Design the frame that holds motor, rotor bearings, cell and circuit board inside the foam pod of a small flying toy. Datum: rotor axis and the floor the toy stands on, with the motor toward -y.
- Pod: bore 36.5, outside 43.6, lower face at height 34. The frame enters from below. Two wire slots run up through the pod's wall from its lower face and key the frame: the front one 2 wide at 150 degrees, the rear one 3.2 wide, its middle 4.5 anticlockwise of the radius at 330 degrees.
- Two flanged bushes, 3.5 mm diameter, 2.5 long under the flange; flanges seat at 28.6 (from below) and 42.5 (from above).
- Motor 8.5 x 20 at y = -9.6, front face down at 29.55. Its 4.24 mm pinion passes through. The gears allow 0.1 mm of error in the centres.
- Cell 24 x 7 x 15, inner face at y = 4, underside at 33.6. Foam tape 11 x 9 x 0.5 holds it by its inner face.
- Board 34.6 across, 0.8 thick, underside at 53.4, held from above by three posts of the top cover, on radius 14.9 at 90, 210 and 330 degrees. The posts have 1.1 mm screw pilots, open downward. The board has a notch 1.6 wide at 90 degrees, from radius 16.3 outward. Its charging socket stands on radius 12.9 at 150 degrees, and is plugged in from above.
- Gear cover below, with two hooks 4.4 wide that reach out to x = ±10.65.
- Rotor torque 6 mN m, lift 0.4 N. The motor runs warm.
- 300,000 a year.

The gear centres decide the material: ABS shrinks little and evenly, and one injection-moulded piece holds both motor and bearings. Walls are about 0.95 mm.

A dished floor carries everything. Its 40 mm flange bears on the pod's lower face, and a rim of 37.3 mm squeezes into the bore. The bearing sleeve is 13.9 mm tall, to keep the bushes far apart. Each bush seat is 3.46 mm over 2.5 mm without draft, with three crush ribs.

The motor's seat is 8.46 mm, 2.8 mm long. Above it the socket opens out, and six crush ribs steady the can up to height 37.5. They run down through the seat too, and their draft takes them from 0.06 mm into the can at the top to 0.14 mm at the foot.

Three towers rise to the board. They are hollow from below, so 1.4 mm screws and their driver reach a shelf just under it. Low ribs and a wall locate the cell. Nine slots 1.5 mm wide let cooling air in. Two windows in the floor take the cover's hooks. All of it draws along the axis. Where the motor's socket stands out below the dished floor, by up to 2.8 mm, its outer wall narrows downward, at 0.6 degrees: with the lean of the wall above, it would catch in the lower half of the mould by 0.03 mm.

CAD program (CadQuery, mm):

```python
"""Chassis."""

import math
import cadquery as cq

SECTORS = 3
SECTOR = 360 / SECTORS
DRAFT = 0.6
SLOPE = math.tan(math.radians(DRAFT))
ABS_WALL = 0.95
PRESS = 0.04
LEAD_IN = 0.3
HUMP_AT, PEAK_AT = 270, 330
POD_BORE_R = 18.25
POD_Z = 34
SQUEEZE, BORE_SQUEEZE = 0.3, 0.4  # of the foam: under a moulding that bears on it, and round the cap and the chassis
LAMP_WAY = (HUMP_AT, 0, 2)  # the pod's front wire slot, and below it the rear one: azimuth in the finished toy, offset anticlockwise from that radius, width
SENSOR_WAY = (PEAK_AT + SECTOR, 4.5, 3.2)
ARM_AT = PEAK_AT
CAP_R = POD_BORE_R + BORE_SQUEEZE
MODULE = 0.4
PINION_TEETH = 8
GEAR_TEETH = 40
MOTOR_Y = -MODULE * (PINION_TEETH + GEAR_TEETH) / 2
PINION_TIP_R = 2.12
BUSH_D = 3.5
MOTOR_D = 8.5
MOTOR_AT = 30  # the motor's azimuth in the finished toy; here the frame is drawn turned back by DRIVE_TURN, with the motor toward -y
DRIVE_TURN = MOTOR_AT + 90
FLOOR_Z, FLOOR_R, FLANGE_R, RIM_TOP = 28.6, 11.3, 20, 36.4
MOTOR_Z = FLOOR_Z + ABS_WALL
SLEEVE_D, SLEEVE_TOP, SOCKET_TOP = 5.6, 42.5, 37.5
SEAT_L = 2.8  # length of a seat, without draft; a bush's has its lead-in within it
MOTOR_RIB = 0.3  # height of the six crush ribs that steady the motor above its seat
CRUSH = 0.06  # how far a crush rib stands into a bush, and into the motor at the rib's top; draft makes that 0.14 at its foot
SCREW_R = 14.9
SCREW_HOLE = 1.7
TOWER_D = 5.4
TOWER_BORE = 3
VENT_R, VENT_SLOT, VENTS = 14.5, (4.8, 1.5), (2, 168, 179, 190, 228, 239, 301, 312, 351)  # too narrow for the stick, about 3 mm thick, that the toy is held by
KEY_R = 16.5  # the rib behind the cell reaches into a notch of the board
SHIELD, SHIELD_R, SHIELD_AT, SHIELD_TOP = (1.3, 7.4), 17.4, 102, 49.2  # wall behind the pod's rear slot, at its azimuth as fitted
BRACE, BRACE_AT = (1.6, 6.4), (-13.35, 8.2)  # wall behind the front slot; it carries the board under the charging socket
CELL_L = 24
CELL_T = 7
CELL_Y = 4
CELL_Z = 33.6
TAPE = (11, 9, 0.5)
CELL_WALL_L, CELL_WALL_TOP = 11, 43
LATCH_R = 10.2
LATCH_W = 4.4
LATCH_SLOT = 1.8
BOARD_R, BOARD_T, BOARD_Z = 17.3, 0.8, 53.4
BOARD_TOP = BOARD_Z + BOARD_T


def dish_profile(lift):
    """(r, z) of the chassis's floor, lift above its underside."""
    return [(0, FLOOR_Z + lift), (FLOOR_R - 0.28 * lift, FLOOR_Z + lift), (CAP_R - 0.85 - 0.28 * lift, POD_Z + SQUEEZE - ABS_WALL + lift)]


def chassis_openings():
    """Holes in the floor for the pinion, the cover's latches and the cooling air."""
    vents = [cq.Location((0, 0, 0), (0, 0, 1), azimuth) * cq.Location((VENT_R, 0, 0)) for azimuth in VENTS]
    return (
        cq.Workplane("XY")
        .moveTo(0, MOTOR_Y).circle(PINION_TIP_R + 0.4)
        .rarray(2 * (LATCH_R + 0.05) - LATCH_SLOT, 1, 2, 1).rect(LATCH_SLOT, LATCH_W + 0.4)
        .pushPoints(vents).slot2D(*VENT_SLOT)
        .extrude(RIM_TOP)
    )


def revolved(points, y=0):
    """Solid turned from (r, z) points about the upright axis at y."""
    return cq.Workplane("XZ", origin=(0, y, 0)).polyline(points).close().revolve(360, (0, 0, 0), (0, 1, 0))


def make_chassis():
    seat = POD_Z + SQUEEZE
    outside, inside = dish_profile(0), dish_profile(ABS_WALL)
    tower_h, socket_h = BOARD_Z - FLOOR_Z, SOCKET_TOP - MOTOR_Z
    motor_r, bush_r = (MOTOR_D - PRESS) / 2, (BUSH_D - PRESS) / 2
    foot_r, foot_h = MOTOR_D / 2 + MOTOR_RIB + ABS_WALL + 0.05, 3.5  # of the motor socket's foot, whose top is buried in the dish and the wall above
    rib = cq.Workplane(obj=cq.Solid.makeCone(0.5 + SLOPE * socket_h, 0.5, socket_h)).faces(">Z").chamfer(LEAD_IN).val()
    floor = cq.Workplane("XY", origin=(0, 0, FLOOR_Z))

    # what stands on the floor: cell pocket, walls behind the slots of the pod, towers with their ribs, bearing sleeve, motor socket
    chassis = floor.moveTo(0, CELL_Y - TAPE[2] + 0.1 - 1.25 / 2).rect(CELL_WALL_L, 1.25).extrude(CELL_WALL_TOP - FLOOR_Z, taper=DRAFT)
    chassis = chassis.union(
        floor.pushPoints([(x, CELL_Y + CELL_T / 2 - 0.5) for x in (1 - CELL_WALL_L / 2, CELL_WALL_L / 2 - 1)])
        .rect(1.15, CELL_T + 1)
        .extrude(CELL_Z - FLOOR_Z, taper=DRAFT)
    )
    chassis = chassis.union(
        floor.moveTo(CELL_L / 2 + 1.15, CELL_Y + CELL_T / 2).rect(1.2, CELL_T / 2).extrude(SOCKET_TOP - FLOOR_Z, taper=DRAFT)
    )
    chassis = chassis.union(floor.moveTo(*BRACE_AT).rect(*BRACE).extrude(tower_h, taper=DRAFT))
    chassis = chassis.union(
        floor.polarArray(SHIELD_R, SHIELD_AT - DRIVE_TURN, 360, 1).rect(*SHIELD).extrude(SHIELD_TOP - FLOOR_Z, taper=DRAFT)
    )
    chassis = chassis.union(
        floor.polarArray(BOARD_R + 0.45, ARM_AT, 360, SECTORS).rect(1.9, 1.6).extrude(BOARD_TOP - FLOOR_Z, taper=DRAFT)
    )
    chassis = chassis.cut(cq.Workplane("XY", origin=(0, 0, BOARD_Z)).circle(BOARD_R + 0.1).extrude(BOARD_T))
    tower = cq.Solid.makeCone(TOWER_D / 2, TOWER_D / 2 - SLOPE * tower_h, tower_h)
    sleeve_h = SLEEVE_TOP - FLOOR_Z
    sleeve = cq.Solid.makeCone(SLEEVE_D / 2, SLEEVE_D / 2 - SLOPE * sleeve_h, sleeve_h, cq.Vector(0, 0, FLOOR_Z))
    chassis = chassis.union(
        floor.polarArray(SCREW_R, ARM_AT, 360, SECTORS).eachpoint(lambda loc: tower.moved(loc), True)
    ).union(cq.Workplane(obj=sleeve))
    socket = (
        cq.Sketch()
        .push([(0, MOTOR_Y)]).circle(MOTOR_D / 2 + MOTOR_RIB + ABS_WALL + 0.15).reset()
        .push([(0, MOTOR_Y / 3)]).rect(1.4, 2.6).reset()
        .clean()
    )
    chassis = chassis.union(floor.placeSketch(socket).extrude(SOCKET_TOP - FLOOR_Z, taper=DRAFT))
    chassis = chassis.cut(revolved([*dish_profile(ABS_WALL / 2), (FLANGE_R, seat - ABS_WALL / 2), (FLANGE_R, 0), (0, 0)]))

    # dish, with the flange under the foam and the rim in its bore
    chassis = chassis.union(revolved([
        *outside, (FLANGE_R, seat - ABS_WALL), (FLANGE_R, seat), (CAP_R, seat), (CAP_R - 0.04, RIM_TOP - 0.8),
        (CAP_R - 0.4, RIM_TOP), (inside[2][0] + 0.05, RIM_TOP), *inside[::-1],
    ]))
    for azimuth, v, width in (LAMP_WAY, SENSOR_WAY):
        chassis = chassis.union(
            cq.Workplane("XY", origin=(0, 0, seat))
            .transformed(rotate=(0, 0, azimuth - DRIVE_TURN))
            .moveTo(math.sqrt((CAP_R + 0.45) ** 2 - v ** 2), v)
            .rect(1.6, width + SQUEEZE)
            .extrude(2.5, taper=5)
        )

    # the motor socket's foot, which narrows downward to leave the lower half of the mould, and its bore
    foot = cq.Solid.makeCone(foot_r - SLOPE * foot_h, foot_r, foot_h, cq.Vector(0, MOTOR_Y, FLOOR_Z))
    chassis = chassis.union(cq.Workplane(obj=foot))
    chassis = chassis.cut(revolved([
        (0, MOTOR_Z), (motor_r, MOTOR_Z), (motor_r, MOTOR_Z + SEAT_L), (motor_r + MOTOR_RIB - 0.1, MOTOR_Z + SEAT_L + 0.4),
        (motor_r + MOTOR_RIB, SOCKET_TOP), (0, SOCKET_TOP),
    ], MOTOR_Y))
    chassis = chassis.union(
        cq.Workplane("XY", origin=(0, MOTOR_Y, MOTOR_Z))
        .polarArray(MOTOR_D / 2 + 0.5 - CRUSH, 0, 360, 6)
        .eachpoint(lambda loc: rib.moved(loc), True)
    )

    # a seat for a bush at each end of the sleeve
    chassis = chassis.cut(revolved([
        (0, FLOOR_Z), (bush_r + 0.2, FLOOR_Z), (bush_r, FLOOR_Z + LEAD_IN), (bush_r, FLOOR_Z + SEAT_L),
        (bush_r - 0.3, FLOOR_Z + SEAT_L), (bush_r - 0.15, SLEEVE_TOP - SEAT_L), (bush_r, SLEEVE_TOP - SEAT_L),
        (bush_r, SLEEVE_TOP - LEAD_IN), (bush_r + 0.2, SLEEVE_TOP), (0, SLEEVE_TOP),
    ]))
    for z in (FLOOR_Z + 0.5, SLEEVE_TOP - SEAT_L - 0.2):
        chassis = chassis.union(
            cq.Workplane("XY", origin=(0, 0, z))
            .polarArray(BUSH_D / 2 + 0.3 - CRUSH, 0, 360, 3)
            .circle(0.3)
            .extrude(SEAT_L - 0.3)
        )

    bore = cq.Solid.makeCone(TOWER_BORE / 2 + SLOPE * (tower_h - 3), TOWER_BORE / 2, tower_h - ABS_WALL)
    towers = floor.polarArray(SCREW_R, ARM_AT, 360, SECTORS)
    chassis = chassis.cut(towers.eachpoint(lambda loc: bore.moved(loc), True))
    chassis = chassis.cut(towers.circle(SCREW_HOLE / 2).extrude(tower_h))
    chassis = chassis.union(
        cq.Workplane("XY", origin=(0, (KEY_R + BOARD_R + 0.3) / 2, BOARD_Z))
        .box(1.1, BOARD_R + 0.3 - KEY_R, BOARD_T, centered=(True, True, False))
    )
    return chassis.cut(chassis_openings())


result = make_chassis()
```
